First reduction in a right-angle wheel drive: this gear takes the motor's turn round the corner and passes it to a spur wheel. Heights z are from the motor axis, which crosses this gear's axis.
- It runs loose on a fixed 2 mm steel pin, between a thrust face at z −4.85 and the next gear at z 3.05, which can itself rise 0.05 mm.
- Motor pinion: 8 teeth, module 0.5, 20°, 5.3 mm over the tips; its teeth lie 5.05 to 8.45 mm from the pin axis. Reduction 3.25.
- Driven wheel: 36 teeth, shift −0.4, 18.75 mm over the tips, axis 11.25 mm away, z −0.6 to 1.5. Reduction 4. Below it is a hub 7.4 mm across.
- Up to 2,963 rpm; 0.02 N m in a jam.
- Greased, indoors. 2,000,000 a year.

The ratios fix 26 crown teeth and a 9-tooth pinion, and I mould both in one acetal piece.

The neighbour's hub leaves 7.55 mm of radius, so the crown is 14.4 mm across and clears it by 0.35 mm. Its teeth are a ring 1 mm wide, from z −2.85 to −1.7, and their roots lie 0.2 mm from the motor pinion's tips as drawn, or 0.1 mm when the gear has risen as far as it can. A straight pinion meets a crown at a different angle at each radius, so the flanks lie flatter toward the rim.

The 9-tooth pinion rises from the web to z 3.0. The driven wheel needs only part of that length; the rest carries the next gear on the pin. A short 4 mm hub under the web takes the thrust.

The whole gear is 7.8 mm long and leaves 0.1 mm between its thrust faces; with the next gear's 0.05 mm it can float 0.15 mm in all. That is tight on purpose, because float changes the depth of the crown mesh. The bore has 0.07 mm play on the pin.

The part in build123d (millimetres):

```python
"""Crown gear."""

from math import acos, cos, degrees, pi, radians, tan
from build123d import *

ROOT_R = 0.4
DRAFT = 1
LEAD_IN = 0.3
MODULE, PRESSURE_ANGLE, BACKLASH = 0.5, 20, 0.08
CROWN_TEETH = 26
A_PINION = (9, 0.4, 0.9, 1.35, 0.2)
PIN_D = 2
PIN_PLAY = 0.07
THRUST_GAP = 0.05  # between two faces of a stack as drawn
PIN_BOSS_Z = -4.85
CROWN_D, CROWN_BORE_D = 14.4, 12.4
CROWN_BACK_Z, CROWN_WEB_Z, CROWN_ROOT_Z, CROWN_TIP_Z = -4.5, -3.2, -2.85, -1.7
CROWN_GAPS = [(6, 0.9, 1.05), (6.5, 0.45, 1.3), (7.3, 0.15, 1.65)]  # radius, width at the root, width at the tips; they keep backlash at the end of the crown's float
A_HUB_D = 4
A_Z = (PIN_BOSS_Z + THRUST_GAP, 3)  # hub end, pinion end


def polar(radius, angle):
    return Vector(radius, 0).rotate(Axis.Z, angle)


def post(d, z0, z1, draft=DRAFT):
    """A boss or core pin, d across at z0, that narrows toward z1."""
    length = abs(z1 - z0)
    root = Plane(origin=(0, 0, z0), x_dir=(1, 0, 0), z_dir=(0, 0, z1 - z0))
    if not draft:
        return Solid.make_cylinder(d / 2, length, root)
    return Solid.make_cone(d / 2, d / 2 - length * tan(radians(draft)), length, root)


def recess(d, mouth, floor, draft):
    """A round pocket, d across at its mouth, with a radius at its floor."""
    with BuildPart() as pocket:
        add(post(d, mouth, floor, draft))
        fillet(pocket.edges().sort_by(Axis.Z)[0 if floor < mouth else -1], ROOT_R)
    return pocket.part


def lead_in(d, z, way):
    """The chamfer at the mouth of a bore that runs from z up (way 1) or down (-1)."""
    return post(d + 2 * LEAD_IN, z, z + way * 1.5 * LEAD_IN, 45)


def teeth(gear):
    """Outline of an involute spur gear with rounded roots; the first tooth points along X."""
    count, shift, addendum, dedendum, root_arc = gear
    alpha = radians(PRESSURE_ANGLE)
    pitch_r = MODULE * count / 2
    base_r = pitch_r * cos(alpha)
    tip_r = pitch_r + MODULE * (addendum + shift)
    root_r = pitch_r + MODULE * (shift - dedendum)
    foot_r = root_r + MODULE * root_arc
    thickness = MODULE * (pi / 2 + 2 * shift * tan(alpha)) - BACKLASH / 2

    def half_angle(r):
        roll = acos(min(base_r / r, 1))
        return degrees(thickness / (2 * pitch_r) + tan(alpha) - alpha - tan(roll) + roll)

    radii = [foot_r + (tip_r - foot_r) * k / 6 for k in range(7)]
    step = 360 / count
    with BuildLine() as tooth:
        Spline([polar(r, -half_angle(r)) for r in radii])
        ThreePointArc(polar(tip_r, -half_angle(tip_r)), polar(tip_r, 0), polar(tip_r, half_angle(tip_r)))
        Spline([polar(r, half_angle(r)) for r in reversed(radii)])
        ThreePointArc(polar(foot_r, half_angle(foot_r)), polar(root_r, step / 2), polar(foot_r, step - half_angle(foot_r)))
    with BuildSketch() as outline:
        make_face([edge.rotate(Axis.Z, k * step) for k in range(count) for edge in tooth.edges()])
    return outline.sketch


def toothed(gear, z0, z1):
    with BuildPart() as wheel:
        extrude(teeth(gear).moved(Pos(0, 0, z0)), amount=z1 - z0, dir=(0, 0, 1))
    return wheel.part


def pinion_teeth(gear, z0, z1):
    """A pinion whose tips are chamfered at z1, the end that slides into mesh."""
    count, shift, addendum, *_ = gear
    end_d = MODULE * (count + 2 * (shift + addendum)) - 2 * LEAD_IN
    with BuildPart() as pinion:
        add(toothed(gear, z0, z1))
        add(post(end_d, z1, z0, -45), mode=Mode.INTERSECT)
    return pinion.part


# A tooth space of the crown: its flanks lie flatter toward the rim, as a face gear's do
with BuildPart() as gap:
    for radius, root_w, tip_w in CROWN_GAPS:
        with BuildSketch(Plane.YZ.offset(radius)):
            Polygon((-root_w / 2, CROWN_ROOT_Z), (root_w / 2, CROWN_ROOT_Z), (tip_w / 2, CROWN_TIP_Z), (-tip_w / 2, CROWN_TIP_Z), align=None)
    loft(ruled=True)
with BuildPart() as gear:
    add(post(CROWN_D, CROWN_BACK_Z, CROWN_TIP_Z))
    add(recess(CROWN_BORE_D, CROWN_TIP_Z, CROWN_WEB_Z, DRAFT), mode=Mode.SUBTRACT)
    with PolarLocations(0, CROWN_TEETH):
        add(gap.part, mode=Mode.SUBTRACT)
    add(pinion_teeth(A_PINION, CROWN_WEB_Z, A_Z[1]))
    add(post(A_HUB_D, CROWN_BACK_Z, A_Z[0]))
    add(post(PIN_D + PIN_PLAY, *A_Z, 0), mode=Mode.SUBTRACT)
    add(lead_in(PIN_D + PIN_PLAY, A_Z[0], 1), mode=Mode.SUBTRACT)

result = gear.part
```
